A saw's turntable is locked at any angle by pressing a soft plug on its rim. This part holds the plug and the lever that drives it. Sizes are from the turntable's axis and top face.

- Rim: 200 mm radius. The plug presses it 35 mm below the top.
- Plug: brass, 8.3 mm in diameter, 14 mm long.
- Lever: bought, with an M10 stud 25 mm long, turned by hand. It can press with 2.5 kN.
- Seat: a flat iron shelf 44 mm below the top, in a pocket 42 mm wide. The base's front face is 232 mm from the axis.
- Chips and oil; the lever is used many times a day.
- 400 a year.

The part is a nut with a guide in front of it, and it must not be pushed off its shelf. I mill it from free-cutting steel flat: 40 mm wide, 26 mm deep and 18 mm high. The plug's axis, 9 mm above the shelf, is then at mid-height.

From the front runs an M10 thread, 20 mm deep. The stud meets the plug 214 mm from the axis, so 16 mm of thread carry the load. Aluminium would be strong enough for that, but it wouldn't last: a steel stud tightened many times a day, among chips, galls and wears a bare aluminium thread. So the block is steel, which wears far less, and it is zinc plated against rust. Behind the thread an 8.5 mm bore guides the plug to within 4 mm of the rim.

Two M5 screws, 26 mm apart, hold the block down on either side of the thread. Their heads sink 6 mm into the top, out of the way of the hand. If they had to take the whole 2.5 kN in shear, it would be 2,500 / (2 x 12.7) = 98 MPa at the thread's core.

The part in CadQuery (millimetres):

```python
"""Lock block, free-cutting steel, zinc plated."""

import cadquery as cq

SIDES = (1, -1)
PITCH = {3: 0.5, 4: 0.7, 5: 0.8, 6: 1, 8: 1.25, 10: 1.5, 16: 2}
BLOCK_W, BLOCK_L, BLOCK_H, BLOCK_Y, BLOCK_Z = 40, 26, 18, -204, -44

BLOCK_SCREWS = [(s * 13, BLOCK_Y - BLOCK_L / 2) for s in SIDES]

block = (
    cq.Workplane("XY", origin=(0, BLOCK_Y - BLOCK_L / 2, BLOCK_Z))
    .box(BLOCK_W, BLOCK_L, BLOCK_H, centered=(True, True, False))
    .edges("|Z")
    .fillet(1)
)

block = (
    block.faces(">Z")
    .workplane(origin=(0, 0, 0))
    .pushPoints(BLOCK_SCREWS)
    .cboreHole(5.5, 9.5, 6)
)

# Threads are plain, at the major diameter; the tap drill goes right through.
block = (
    block.faces("<Y")
    .workplane(centerOption="CenterOfBoundBox")
    .cboreHole(10 - PITCH[10], 10, BLOCK_L - 6)
)

result = block
```
